A robot's dirty water tank slides in from behind under two fixed hose ports: one brings water in, the other draws air out. Each port needs a seal that the tank's lid can slide under.

- Port: flat underside, 11 mm across, with a 2.4 mm bore.
- Tank lid: flat top, 1.5 mm below the port when home; 3 mm hole on the port's axis; leading edge chamfered by 1 mm.
- The tank moves level, at right angles to the port's axis.
- Suction up to 5 kPa; wet air and dirty water.
- Two per robot, 600,000 a year.

The seal meets its mate sideways, so it must be soft, flat and free of lips that could fold. A foam ring 2.2 mm thick fills the 1.5 mm gap with 0.7 mm of squeeze, about a third. It hangs 0.7 mm below the lid's top, less than the 1 mm chamfer, so the lid's leading edge runs under it and presses it up instead of pushing it off.

The ring is 10 mm across, just inside the port's 11 mm face, which backs it fully. Its hole is 3.5 mm: the lid's 3 mm hole may lie 0.25 mm off the axis before foam covers it. More than 3 mm of width remains to seal. The rings are cut from sheet with a steel-rule die, many at a stroke.

CAD program (CadQuery, mm):

```python
"""Tank port gasket."""

import cadquery as cq

outer = 10
inner = 3.5
thick = 2.2

result = cq.Workplane("XY").circle(outer / 2).circle(inner / 2).extrude(thick)
```
